We need a fan, 20,000 a year, that draws cooling air out of an alternator through the windows in its front housing. It sits on the shaft between housing and pulley and turns clockwise, seen from the pulley, at up to 7,500 rpm, and 9,000 rpm in overspeed.

Take the front end of the shaft's spacer, 20 mm across, as zero; the fan bears on it.

- Shaft 14.96 mm, with a key 4 mm wide whose top is 9 mm from the axis. The pulley's hub, 25 mm across, clamps the fan from the front.
- The pulley's rim, 66.5 mm across, starts 2.5 mm in front.
- The housing's wall is 16 mm behind. It has six windows, between radii of 30 and 51 mm, parted by six spokes.
- The bearing's hub and its screws reach to 1 mm behind zero, within a radius of 29 mm.
- Bolt heads stand outside a radius of 55 mm.

Air under the bonnet reaches 65 °C.

Pulley and screws leave only a thin slice at the hub, but there is depth in front of the windows. So the fan is a flat 1 mm plate whose blades are folded back toward the housing. It is stamped from DC01: one die blanks it, and one stroke of a second folds all blades, as they bend the same way.

The blades start about 36 mm from the axis, outside the bearing's hub. They reach 9.8 mm behind the plate, 6.2 mm short of the wall, and sweep a circle of 99 mm, well inside the bolt heads. Their outer ends trail in the direction of turning and throw the air outward.

At 9,000 rpm a blade of about 1.7 g, 42 mm out, pulls with 0.0017 × 0.042 × 942² = 63 N and tries to open its fold. A bead 1.2 mm deep runs round each fold and stiffens it.

There are eleven blades to the housing's six spokes, so no two blades meet a spoke at the same instant, which softens the tone.

The model, in build123d:

```python
"""Fan."""

from math import cos, radians, sin, tan
from build123d import *

FRONT_BEARING = (15, 35, 11, 21.4)
FAN_BLADES = 11
FAN_T = 1
FAN_ANGLE = -90
BLADE_OUT, BLADE_FROM, BLADE_TO, BLADE_H, BLADE_BEND_R = 34.5, 12.5, 32.5, 10.5, 1
BLADE_BEND, BLADE_RAKE = 75, 3  # the blades lean outward; the slant of their inner edge
BLADE_SETBACK = (BLADE_BEND_R + FAN_T) * tan(radians(BLADE_BEND / 2))
BLADE_HEEL, BLADE_FLAT = BLADE_OUT - BLADE_SETBACK, BLADE_H / sin(radians(BLADE_BEND)) - BLADE_SETBACK  # where the bend starts; what follows it
FAN_TIP_R, FAN_ROOT_R, FAN_TIP_ANGLE = 47, 34.5, 47
BEAD_AT, BEAD_L, BEAD_R, BEAD_DEPTH, BEAD_BEND_R = 21, 8.5, 3.3, 1.2, 4.8  # runs from the plate round each bend
SPACER_BORE = FRONT_BEARING[0] + 0.1
KEY_W = 4
KEY_H = 5
KEY_SUNK = 3.5
KEYWAY_TOP = FRONT_BEARING[0] / 2 + KEY_H - KEY_SUNK + 0.1
SHAFT_ANGLE = 19  # less FAN_ANGLE, it places the key's notch: 109 degrees from x


def polar(r, angle):
    return r * cos(radians(angle)), r * sin(radians(angle))


def slope(angle):
    return tan(radians(angle))


def outline(points, plane=Plane.XZ):
    """A closed outline, by default (radius, z) for a revolve. A third number rounds that corner."""
    with BuildSketch(plane) as sketch:
        with BuildLine():
            Polyline(*[p[:2] for p in points], close=True)
        make_face()
        for p in points:
            if len(p) == 3:
                fillet(sketch.vertices().sort_by_distance((*p[:2], 0))[0], p[2])
    return sketch.sketch


def bend_outline():
    """What lies inside the middle of the sheet at a blade's bend, seen along the bend."""
    r = BLADE_BEND_R + FAN_T / 2
    corner = BLADE_HEEL + r * slope(BLADE_BEND / 2)
    out, down = polar(BLADE_FLAT, -BLADE_BEND)
    return outline([(0, down), (corner + out, FAN_T / 2 + down), (corner, FAN_T / 2, r), (0, FAN_T / 2)], Plane.XZ.offset(-BLADE_FROM))


def fan_plan(blade):
    """The corners of the fan's plate, given those at its first blade."""
    tooth = [*blade, (*polar(FAN_TIP_R, FAN_TIP_ANGLE), 0.5), (*polar(FAN_ROOT_R, FAN_TIP_ANGLE), 1.5)]
    return [(*tuple(Vector(p[:2]).rotate(Axis.Z, k * 360 / FAN_BLADES))[:2], *p[2:]) for k in range(FAN_BLADES) for p in tooth]


def fan_bore():  # notched for the key
    with BuildSketch() as sketch:
        Circle(SPACER_BORE / 2)
        RectangleRounded(KEYWAY_TOP + FAN_T / 2, KEY_W + 0.1, FAN_T / 2, SHAFT_ANGLE - FAN_ANGLE, align=(Align.MIN, Align.CENTER))
    return sketch.sketch


def bead(r=BEAD_R):
    """A rod with ball ends that lies in the first blade's bead."""
    lift, half_turn = BEAD_R - BEAD_DEPTH, slope(BLADE_BEND / 2)
    start, knee = (Vector(x, BEAD_AT, FAN_T + lift) for x in (BLADE_OUT - BEAD_L, BLADE_OUT - (BEAD_BEND_R - lift) * half_turn))
    bend = Axis(knee - (0, 0, BEAD_BEND_R), (0, 1, 0))
    with BuildPart() as cap:
        Sphere(r, 0, 90)
    with BuildPart() as part:
        with BuildSketch(Plane(knee, (0, 0, 1), (1, 0, 0))) as section:
            Circle(r)
        extrude(section.sketch, start.X - knee.X)
        revolve(section.sketch, bend, BLADE_BEND)
        add(Plane(start, (0, 0, 1), (-1, 0, 0)) * cap.part)
        add((section.workplanes[0] * cap.part).rotate(bend, BLADE_BEND))
    return part.part


def fan_beads():
    groove = bead()
    with BuildPart() as part:
        with PolarLocations(0, FAN_BLADES):
            add(groove)
    return part.part


length = BLADE_TO - BLADE_FROM
bend = Axis((BLADE_HEEL, 0, -BLADE_BEND_R), (0, 1, 0))
end = BLADE_HEEL + BLADE_FLAT
flat = outline([(BLADE_HEEL, BLADE_FROM), (end, BLADE_FROM + BLADE_RAKE), (end, BLADE_TO), (BLADE_HEEL, BLADE_TO)], Plane.XY)
with BuildPart() as blade:
    with BuildSketch(Plane.YZ.offset(BLADE_HEEL)):
        with Locations((BLADE_FROM, 0)):
            Rectangle(length, FAN_T, align=Align.MIN)
    revolve(axis=bend, revolution_arc=BLADE_BEND)
    extrude(flat.rotate(bend, BLADE_BEND), FAN_T)
with BuildPart() as bulge:  # the back of the bead
    add(bead(BEAD_R + FAN_T))
    extrude(bend_outline(), length, dir=(0, 1, 0), mode=Mode.INTERSECT)
with BuildPart() as part:
    with BuildSketch():
        add(outline(fan_plan([(BLADE_HEEL, BLADE_FROM), (BLADE_HEEL, BLADE_TO)]), Plane.XY))
        add(fan_bore(), mode=Mode.SUBTRACT)
    extrude(amount=FAN_T)
    with PolarLocations(0, FAN_BLADES):
        add(blade.part)
        add(bulge.part)
    add(fan_beads(), mode=Mode.SUBTRACT)

result = part.part
```
